Wanted: the wrist of a toy robot, between a hollow forearm and a claw that a child turns by hand. The claw turns endlessly but holds its angle.

Datum: the forearm's end face; forward is toward the claw.

- Forearm, in ABS: 12.9 mm across outside. Its bore is 10 at the mouth and 9.92 at 4 mm depth, and is free for 15 mm.
- Claw: round journal 4.8 across, ending 4.02 mm behind the datum. The claw's flat back lies 3.6 mm in front of it.
- A screw with a 7 mm washer is driven into the journal's end from behind, before the wrist goes into the forearm.
- A greased O-ring, 5 x 1.5, works against the claw's back.
- A child may pull sideways with 20 N at the claw's tip, 16.8 mm forward.
- Two per robot, 200,000 a year. Same colour as the arm.

The claw's screw goes in from behind, so the wrist can't be part of the forearm. It's a small stepped ring, moulded in green ABS, and it can be glued into an arm of the same plastic.

A plug 4 mm long and 9.92 across fits the forearm with little play; its end is chamfered. In front is a shoulder 12.2 mm across and 3.5 long, a small step down from the forearm that hides the joint.

The 5 mm bore gives the journal 0.1 mm of play all round. The screw's washer bears on the plug's end.

A seat 1.15 mm deep in the front holds the O-ring. With the claw 0.1 mm away, the cord is pressed from 1.5 to 1.25 mm, or 17%. It pushes the claw against its washer and gives the friction.

A 20 N pull at the tip loads the bore's front end with 20 × 20.8 / 6.35 = 66 N.

The part in build123d (millimetres):

```python
"""Cuff. About the forearm's end; the claw lies along +z."""

from build123d import *

FOREARM_BORE = 10
CUFF_D, CUFF_L, CUFF_PLUG, WRIST_D = 12.2, 3.5, 4, 5
WRIST_RING, WRIST_GROOVE = (WRIST_D, 1.5), 1.15  # greased O-ring that pushes the claw against its screw's washer, squeezed 17%


def outline(*corners):
    """A polygon; a third number rounds that corner."""
    if sum(a[0] * b[1] - a[1] * b[0] for a, b in zip(corners, corners[1:] + corners[:1])) < 0:
        corners = corners[::-1]
    with BuildSketch() as sketch:
        with BuildLine():
            Polyline(*[c[:2] for c in corners], close=True)
        make_face()
        for u, v, *radius in corners:
            if radius:
                fillet(sketch.vertices().sort_by_distance((u, v, 0))[0], radius[0])
    return sketch.sketch


def turned(profile, plane=Plane.XY):
    """A profile (radius, height) revolved about the plane's normal."""
    with BuildPart() as body:
        revolve((Plane.XZ * profile).face(), Axis.Z)
    return plane * body.part


plug, seat = FOREARM_BORE / 2 - 0.04, WRIST_D / 2 + WRIST_RING[1] + 0.35
with BuildPart() as cuff:
    add(turned(outline((WRIST_D / 2, -CUFF_PLUG), (plug - 0.4, -CUFF_PLUG), (plug - 0.05, -CUFF_PLUG + 0.5), (plug, 0), (CUFF_D / 2, 0), (CUFF_D / 2 - 0.1, CUFF_L, 0.5), (seat, CUFF_L), (seat, CUFF_L - WRIST_GROOVE), (WRIST_D / 2, CUFF_L - WRIST_GROOVE, 0.3))))

result = cuff.part
```
